Seven leads come down a robot's mast or from its rear shell, and have to be unplugged when those are taken off. Design the plate that holds their sockets. It hangs from the flat underside of the mast's steel seat, at the seat's front edge, between two frame rails 250 mm apart; there is 150 mm of free height below the seat. Each socket has an M16 stem and a 19 mm hexagon, and takes a round plug 14.5 mm across. A mechanic works by feel, with one hand through the wheel arch, and may push with 100 N on any plug. The place sees spray and dust. Sixty robots a year, one plate each.

Fingers set the spacing. At a 28 mm pitch two 14.5 mm plugs leave 13.5 mm between them, enough to grip one and turn its ring. Seven sockets in one row would spread over 196 mm; two rows, four above and three below, keep them closer together for one hand. The plate is then 112 mm wide and 70 mm high, and the upper row sits 28 mm under the seat.

It is a flat 3.04 mm S235 plate, laser-cut and welded to the seat by its upper edge. A 100 N push on the lower row bends it most across the upper holes, where 46 mm of width remains: 100 × 28 / (46 × 3.04² / 6) = 40 MPa.

The holes are 16.5 mm, for the stems and their nuts, and are masked when the frame is powder-coated. The two lower corners, which a hand meets first, are rounded to 8 mm.

CAD program (build123d, mm):

```python
"""Socket plate. It hangs from the mast's seat. y is the height above the ground, and the seat's underside is y = 640; z points to the robot's front."""

from build123d import *

SUB = Mode.SUBTRACT
T3 = 3.04
SPOT_HOLE = 16.5
TUBE = 40
UPPER_Z = 620
UPPER_TOP = UPPER_Z + TUBE / 2
SOCKET_PITCH = 28
SOCKET_Z = 612
MAST_SOCKETS = {lead: (SOCKET_PITCH * (column - 1.5), SOCKET_Z - SOCKET_PITCH * row)
                for row, leads in enumerate((("mast stop", "right spot camera", "ball camera", "left spot camera"), (None, "mast lidar", "head", "stop"))) for column, lead in enumerate(leads) if lead}

with BuildPart() as plate:
    with BuildSketch() as outline:
        with Locations((0, UPPER_TOP)):
            Rectangle(4 * SOCKET_PITCH, UPPER_TOP - SOCKET_Z + 1.5 * SOCKET_PITCH, align=(Align.CENTER, Align.MAX))
        fillet(outline.vertices().group_by(Axis.Y)[0], 8)
        with Locations(*MAST_SOCKETS.values()):
            Circle(SPOT_HOLE / 2, mode=SUB)
    extrude(amount=T3)

result = plate.part
```
